The motor controller of a stair-climbing wheelchair sits in a plastic case on an aluminium tray, and its power transistors, which give off about 2 W in all, need a path for their heat to that tray. The case's 2.5 mm floor has an opening of 62.4 x 16.4 mm below them, the circuit board's underside is 9.5 mm above the tray, and a soft insulating pad, 2 mm thick when free, goes against the board. Two M4 threads in the 4 mm tray, 44 mm apart along the opening's centre line, are there to hold the part down, and 1,000 parts are needed a year.

The heat has to cross 9.5 mm, mostly through metal, with the pad taking up the tolerances. A block 8 mm high leaves 1.5 mm for the 2 mm pad, which is thus squeezed by a quarter and touches all over.

The block is flat bar of aluminium 6061-T6, sawn to 62 x 16 mm. That leaves 0.2 mm all round in the case's opening. Over this area a pad of 3 W/mK has a resistance of 0.0015 / (3 × 0.00099) = 0.5 K/W, so 2 W warms it by only 1 K. The aluminium adds almost nothing.

Both screws are countersunk, 22 mm either side of the middle, because a raised head would lift the pad and could come near the board. M4 x 12 screws pass the 8 mm block and fill the tray's 4 mm of thread. The surface stays bare, for good contact.

The part in CadQuery (millimetres):

```python
"""Heat block. It stands on the tray, and reaches through the case's floor to a gap pad under the board."""

import cadquery as cq

HEAT_BLOCK = (62, 16, 8)
HEAT_SCREW_X = 22


def countersunk(body, d, under=0):
    """Clearance and seat for an ISO 10642 screw, whose head lies so far under the face."""
    return body.cskHole(1.1 * d + 0.1 * (d == 4), 2 * (1.12 * d + under), 90)


block = (
    cq.Workplane("XY")
    .box(*HEAT_BLOCK, centered=(True, True, False))
    .faces(">Z")
    .workplane(origin=(0, 0, 0))
    .pushPoints([(side * HEAT_SCREW_X, 0) for side in (-1, 1)])
)
block = countersunk(block, 4)

result = block
```
